This is one of the two crossing levers of a pair of one-hand pliers: handle at one end, jaw at the other, 20,000 a year, used in damp and mud. From the main screw (4.97 mm shank) as datum, with x to the right and y toward the jaws, a 4.47 mm screw at (-13.3, 13.6) grips 11 mm over the lever and holds two blades, together 7.8 mm thick, inside it; the jaw tip is at (-8.8, 38.5), with a 14 mm face leaning 8° to the left, and a spring seat of DC01 sheet is TIG-welded into the handle at (19.4, -40.8), in a space 8 mm wide. The other lever, 11 mm wide, must pass through this one at assembly and turn 25° inside it on the main screw, while a hand presses with up to 400 N, 100 mm behind that screw, and the blades' screw pulls with 2 to 4 kN.

The lever must be 11 mm wide at the blades' screw, yet let another 11 mm lever through at the pivot. I press it as a channel from 1.5 mm 16MnCr5 sheet and step both cheeks out by 1.6 mm between two sloped steps. That leaves 11.2 mm clear inside at the pivot and 8 mm at the blades and in the handle.

The floor is cut away between handle and jaw, so that the other lever can pass. In the jaw the floor is the gripping face. In the handle it is a round back with a coined crosshatch for wet hands.

The front step, which the jaw's load crosses, slopes at 22°, the rear one at 35°. The front step runs along the press stroke, so the die draws freely. The offset there bends the sheet hard, so the lever is quenched and cased 0.2 mm deep at 55 HRC. The spring seat is welded in before that, since welding later could crack the cased skin and would burn the nickel. The holes are honed afterwards, in line through both cheeks. Nickel plating keeps off rust.

The model, in CadQuery:

```python
"""Outer lever."""

from math import cos, degrees, radians, sin, tan
import cadquery as cq

SHEET = 1.5
WIDTH = 11
SIDE_PLAY = 0.1  # a side as pressed; the main nut draws the outer cheeks in until 0.05 is left in all
STEP = SHEET + SIDE_PLAY
STEP_R, BACK_R, JAW_R = 2.3, 5.4, 2.3
STEP_ANGLE = 45  # the front step runs along the press stroke
STEPS = [((-11.6, 8.5), STEP_ANGLE - 90, 22), ((11.7, -16.4), 159, 35)]
STROKE = 25  # the nipper's edges meet here
TIP_GAP = 0.6  # then left at the jaws' tips; the pins' play and a light squeeze shut it, so the edges are pressed first
JAW_REACH, JAW_FACE, JAW_LEAN, TIP_DEPTH = 39.5, 14, 8, 2.4
BACK = [(21, -8), (24.6, -27), (35.6, -56), (43.5, -86), (44.3, -112), (35.8, -127.5)]
RIM = [(36.7, -125.8), (36.6, -117), (37.5, -102), (36.2, -90), (30.7, -70), (23.3, -50), (14.8, -33), (5.5, -22.3),
       (-5, -12.3), (-13, -2), (-16.7, 7), (-17.4, 16), (-15.5, 26), (-13.1, 31), (-11.4, 35)]
CROWN = [(-8.1, 20.5), (-7.9, 15.2), (-5.1, 10.7), (0, 8.9), (4.2, 7.3), (8.5, 3), (12.4, -4), (16.5, -14), (19.5, -17.7), (25, -23)]
WINDOW_X, WINDOW_Y = 15.5, (-12, 18)  # the channel has no floor here
GRIP_START, GRIP_PITCH, GRIP_COUNT, GRIP_ROWS, GRIP_TURN = 39, 2.2, 34, 6, 9
GRIP_WRAP, GRIP_DEPTH, DIAMOND, DIAMOND_TOP = 3, 0.15, (2.1, 1.55), 0.25
DIAMOND_LEAN = 0.25  # each top lies so far forward, which gives every flank draft in the tipped die
CUTTER_PIN = (-13.3, 13.6)
MAIN_HOLE = ((0, 0), 5)  # plain, for the main screw's 4.97 mm shank
CUTTER_HOLE = (CUTTER_PIN, 4.5)  # plain, for the 4.47 mm shank of the blades' screw
OUTER_HOLES = [MAIN_HOLE, CUTTER_HOLE]


def polar(length, angle):
    return cq.Vector(length * cos(radians(angle)), length * sin(radians(angle)), 0)


def upright(point, angle):
    """A sketch plane through the point, with x at that angle and y along z."""
    return cq.Plane(cq.Vector(point), polar(1, angle), polar(1, angle - 90))


JAW_TIP = polar(JAW_REACH, 90 + STROKE / 2 + degrees(TIP_GAP / 2 / JAW_REACH))


def jaw_point(out, ahead):
    return JAW_TIP + polar(out, JAW_LEAN) + polar(ahead, JAW_LEAN + 90)


def rounded(corners):
    points = [corner[:2] for corner in corners]
    outline = cq.Sketch().polygon(points + points[:1])
    for x, y, radius in corners:
        if radius:
            outline = outline.vertices(cq.selectors.NearestToPointSelector((x, y, 0))).fillet(radius).reset()
    return outline


def back_line():
    long = cq.Edge.makeThreePointArc(*[cq.Vector(x, y, 0) for x, y in BACK[1:4]])
    front = cq.Edge.makeTangentArc(long.startPoint(), long.tangentAt(0) * -1, cq.Vector(*BACK[0], 0))
    return (
        cq.Workplane("XY")
        .moveTo(*BACK[0])
        .threePointArc(front.positionAt(0.5).toTuple()[:2], BACK[1])
        .threePointArc(BACK[2], BACK[3])
        .tangentArcPoint(BACK[4], relative=False)
        .tangentArcPoint(BACK[5], relative=False)
    )


def on_back(distance):
    """The plane that touches the handle's back so far from its front end, x toward the rear."""
    back = back_line().wire().val()
    at = distance / back.Length()
    along = back.tangentAt(at)
    return cq.Plane(back.positionAt(at), along, cq.Vector(-along.y, along.x, 0))


def channel(inset):
    """The solid that the pressed channel wraps, so far under its outer skin."""
    half = WIDTH / 2 - inset
    handle = back_line().lineTo(28, -117).lineTo(-40, -117).lineTo(-40, BACK[0][1]).close()
    if inset:
        handle = handle.offset2D(-inset, "intersection")
    handle = handle.extrude(2 * half).translate((0, 0, -half)).edges("%CIRCLE").fillet(BACK_R - inset)
    jaw = (
        cq.Workplane(upright(jaw_point(-inset, 5), JAW_LEAN))
        .center(-30 / 2, 0)
        .placeSketch(cq.Sketch().rect(30, 2 * half).vertices().fillet(JAW_R - inset))
        .extrude(30)
    )
    cheeks = cq.Workplane("XY", origin=(WINDOW_X - 55, WINDOW_Y[0], 0)).box(
        55, WINDOW_Y[1] - WINDOW_Y[0], 2 * half, centered=(False, False, True)
    )
    return handle.union(jaw).union(cheeks)


def raised_cheeks(inset):
    """What the outer lever's channel gains between its two steps."""
    half = WIDTH / 2 - inset
    form = cq.Workplane("XY", origin=(WINDOW_X - 55, WINDOW_Y[1] - 90, 0)).box(
        55, 90, 2 * WIDTH, centered=(False, False, True)
    )
    for point, angle, slope in STEPS:
        foot, run = inset * tan(radians(slope / 2)), STEP / tan(radians(slope))
        side = [(-2, half, 0), (foot, half, STEP_R + inset), (foot + run, half + STEP, STEP_R + SHEET - inset), (90, half + STEP, 0)]
        form = form.intersect(
            cq.Workplane(upright(point, angle))
            .workplane(offset=-90)
            .placeSketch(rounded([(x, -y, r) for x, y, r in side] + side[::-1]))
            .extrude(180)
        )
    return form


def grip():
    """The coined crosshatch: a sunken field, and the diamonds that stand in it."""
    stations = [on_back(GRIP_START + k * GRIP_PITCH / 2) for k in range(2 * GRIP_COUNT - 1)]
    first, last = on_back(GRIP_START - 2 * GRIP_PITCH), on_back(GRIP_START + (GRIP_COUNT + 1) * GRIP_PITCH)
    field = cq.Workplane("XY").spline([station.toWorldCoords((0, 0, -GRIP_WRAP)) for station in stations[3::10]])
    for plane, height in ((last, 1), (last, 21), (first, 21), (first, 1)):
        corner = plane.toWorldCoords((0, 0, height))
        field = field.lineTo(corner.x, corner.y)
    field = field.close().extrude(2 * WIDTH).translate((0, 0, -WIDTH)).cut(channel(GRIP_DEPTH))

    base, top = [
        [cq.Vector(x * share * DIAMOND[0] / 2 - ahead, y * share * DIAMOND[1] / 2, WIDTH / 2 - under)
         for x, y in ((1, 0), (0, 1), (-1, 0), (0, -1))]
        for ahead, under, share in ((0, 1.4 * GRIP_DEPTH, 1), (DIAMOND_LEAN, 0, DIAMOND_TOP))
    ]
    flanks = [[base[i - 1], base[i], top[i], top[i - 1]] for i in range(4)]
    faces = [cq.Face.makeFromWires(cq.Wire.makePolygon(corners, close=True)) for corners in [base, top] + flanks]
    diamond = cq.Solid.makeSolid(cq.Shell.makeShell(faces))
    return field, [diamond.moved(cq.Location(station) * cq.Location((0, 0, -WIDTH / 2), (1, 0, 0), row * GRIP_TURN))
                   for k, station in enumerate(stations) for row in range(-GRIP_ROWS, GRIP_ROWS + 1)
                   if (k + row) % 2 == 0 and abs(row) < 4 + min(k, len(stations) - 1 - k)]


def lever_outline():
    tip, heel = jaw_point(1, 0), jaw_point(1, -JAW_FACE)
    return (
        cq.Workplane("XY")
        .spline([cq.Vector(x, y, 0) for x, y in RIM] + [jaw_point(-TIP_DEPTH, 0)])
        .lineTo(tip.x, tip.y)
        .lineTo(heel.x, heel.y)
        .spline(CROWN, includeCurrent=True)
        .lineTo(50, CROWN[-1][1])
        .lineTo(50, RIM[0][1])
        .close()
    )


# the solids inside the lever's outer and inner skin
field, diamonds = grip()
outside = channel(0).cut(field).union(raised_cheeks(0))
inside = channel(SHEET).union(raised_cheeks(SHEET))

part = lever_outline()
for at, d in OUTER_HOLES:
    part = part.moveTo(*at).circle(d / 2)
part = part.extrude(2 * WIDTH).translate((0, 0, -WIDTH)).cut(inside).intersect(outside)

result = cq.Workplane(obj=part.val().fuse(*diamonds).clean())
```
